Needed 2,000 times a year, this panel fronts a pump controller's 195 x 110 mm case and holds it in a half-rack bay with M4 screws on 197 x 122.5 mm; rails carry the weight, and the panel may cover 215 x 133 mm. From its centre, as the operator sees it, it takes an 85 x 22 x 2 mm pane at (-11, 24), a DE-9 plug at (61.8, -41), keys at x = -52.7, -28.9, -5.1 and 18.7 on y = -4.5 and -23 and at (18.7, -41.5), and 4.3 mm lamp lenses at x = 42.7, y = 31, -1, -9, -17 and -25, and at (7, -41.5). Behind it are a 1 mm seat for the pane, spot-welded on; a key board and display, which share four holes 108 x 29 mm apart, centred on the pane; the board's five other holes, at (-47, -14), (2, -14), (33, -34), (70, -25) and (-47, -42); and a frame joined by M4 at (±84, 38) and (±86, -39); adhesive film covers the face, alcohol wipes it, and earth resistance is at most 0.1 ohm.

The bay screws lie outside the case, so the panel must overhang it. At 210 x 130 mm it does so by 7.5 mm at the sides and 10 mm above and below. Only 1.35 mm of metal is left between the 4.8 mm bay holes and the top and bottom edges, which I accept because rails carry the weight.

It is laser-cut from stainless 304. That needs no paint against alcohol, so the screws meet bare metal for the earth path.

The sheet is 2 mm thick, like the pane, so the two lie flush and the film crosses the joint without a step. The pane has 0.2 mm of play all round.

Nine 4.2 mm holes take pressed-in standoffs for board and display, and two 4 mm holes take studs for the frame. Their heads end flush and vanish under the film. Only two 4.8 mm holes, at the upper sides, are for visible frame screws.

Nine 11 mm holes let the stems of the key switches through. The DE-9 opening is a tapered 18.9 x 10.6 mm, measured over its rounded corners, between two post holes.

The part in build123d (millimetres):

```python
"""Front panel, as the operator sees it: y is the height above the ground under the feet, so the panel's centre is at (0, 67). Its back is z = 0."""

from build123d import *

HEIGHT = 110
FOOT_H = 12
BOTTOM = FOOT_H
M4_CLEAR = 4.8
STANDOFF_D = 4.2


def corners(w, h, at=(0, 0)):
    return [(at[0] + i * w / 2, at[1] + j * h / 2) for i, j in ((-1, -1), (1, -1), (1, 1), (-1, 1))]


D_POSTS = 25
FRONT, FRONT_T, FRONT_AT = (210, 130), 2, (0, BOTTOM + HEIGHT / 2)
RACK_HOLES, RACK_HOLE_D = corners(197, 122.5, FRONT_AT), 4.8  # M4; feet off, the case and its screws pass an opening of 201 x 116
FRONT_SCREWS = [(-84, 105), (84, 105)]
FRONT_STUDS = [(-86, 28), (86, 28)]
WINDOW_AT = (-11, 91)
PANE = (85, 22)
KEY_HOLE = 11
KEYS = [(-52.7 + 23.8 * i, 62.5 - 18.5 * j) for j in range(3) for i in range(4) if j < 2 or i == 3]
LAMPS = [*[(42.7, z) for z in (98, 66, 58, 50, 42)], (7, 25.5)]
LENS_D = 4.4
RS232_AT = (61.8, 26)
DISPLAY_PITCH = (108, 29)
DISPLAY_SCREWS = corners(*DISPLAY_PITCH, WINDOW_AT)
KEY_SCREWS = [(-47, 53), (2, 53), (33, 33), (70, 42), (-47, 25)]


def d_shape(width, height, radius):
    with BuildSketch() as sketch:
        Trapezoid(width, height, 80, rotation=180)
        fillet(sketch.vertices(), radius)
    return sketch.sketch


def d_cutout():
    """For a DE-9 that its posts draw against the back of a panel."""
    with BuildSketch() as sketch:
        add(d_shape(20, 10.6, 2.8))
        with GridLocations(D_POSTS, 0, 2, 1):
            Circle(1.6)
    return sketch.sketch


with BuildPart() as part:
    with BuildSketch():
        with Locations(FRONT_AT):
            RectangleRounded(*FRONT, 1.5)
        with Locations(WINDOW_AT):
            RectangleRounded(PANE[0] + 0.4, PANE[1] + 0.4, 1.2, mode=Mode.SUBTRACT)
        with Locations(RS232_AT):
            add(d_cutout(), mode=Mode.SUBTRACT)
        for d, places in ((RACK_HOLE_D, RACK_HOLES), (M4_CLEAR, FRONT_SCREWS), (4, FRONT_STUDS), (KEY_HOLE, KEYS),
                          (LENS_D, LAMPS), (STANDOFF_D, DISPLAY_SCREWS + KEY_SCREWS)):
            with Locations(places):
                Circle(d / 2, mode=Mode.SUBTRACT)
    extrude(amount=FRONT_T)

result = part.part
```
